- For a robot with a camera head on its roof: short supports between the cage and the plates under the roof skin.
- Below: cross bars of mild steel tube, 30 mm wide, closed at their ends, with a 7 mm hole in the top under the middle of each support. Above: flat 6 mm steel plates, whose undersides are 202.9 mm over the bars.
- Four supports, on a rectangle of 220 x 200 mm, carry the head. Two more hold a plate further back.
- Head: 48 kg, with its weight 377 mm above the bars. Count on 1 g sideways, which gives each support 120 N across and 560 N along.
- The picture must stay steady while driving.
- Damp air inside the body.
- 120 a year.

Steadiness matters more than strength here. I use 30 x 30 x 2 mm box tube, as wide as the bar it stands on, so the walls line up for welding. Taken as free at the top, it bends with 120 N x 203 mm = 24 Nm, or 13 MPa on 1,810 mm³. A 20 mm tube with the same wall would bear the load too, but would lean almost four times as far.

It is sawn square to 202.9 mm, which sets the plate's height without packing. S235 matches the bars and plates, and needs no special filler.

The plate closes the top, and the foot opens only into the bar, which is closed too. Air that heats up in a closed space blows through the last of the weld. A 6 mm hole, 30 mm above the foot, lets it out.

Bare S235 rusts in damp air, so the cage is painted once it is welded. Paint does not reach the inside, and an open hole would keep feeding damp air to the bare steel there. So a 6 mm plastic plug closes the hole once the paint is dry.

CAD program (build123d, mm):

```python
"""Mast."""

from build123d import *

VENT_D = 6
CAGE_H = 30
CAGE_WALL = 2
CAGE_TOP = 1340
HEAD_PLATE_T = 6
ROOF_T = 4.1
POD_TOP = 1553
HEAD_PLATE_Z = POD_TOP - ROOF_T
DOWN = (Align.CENTER, Align.CENTER, Align.MAX)
CUT = Mode.SUBTRACT
X = Vector(1, 0, 0)


def on(point, way, x_dir=None):
    """A place at point whose z axis points that way."""
    return Plane(origin=point, z_dir=way, x_dir=x_dir).location


def holes(d, depth, places):
    """Holes that go down from each place."""
    with Locations(*places):
        Cylinder(d / 2, depth, align=DOWN, mode=CUT)


def box_tube(w, h, wall, radius=None):
    """Section of cold-formed tube, EN 10219."""
    radius = radius or 2 * wall
    with BuildSketch() as face:
        RectangleRounded(w, h, radius)
        RectangleRounded(w - 2 * wall, h - 2 * wall, radius - wall, mode=CUT)
    return face.sketch


MAST_L = HEAD_PLATE_Z - HEAD_PLATE_T - CAGE_TOP

with BuildPart() as mast:
    extrude(box_tube(CAGE_H, CAGE_H, CAGE_WALL), MAST_L)
    holes(VENT_D, CAGE_WALL + 1, [on((CAGE_H / 2, 0, 30), X)])  # vent for welding, plugged after painting

result = mast.part
```
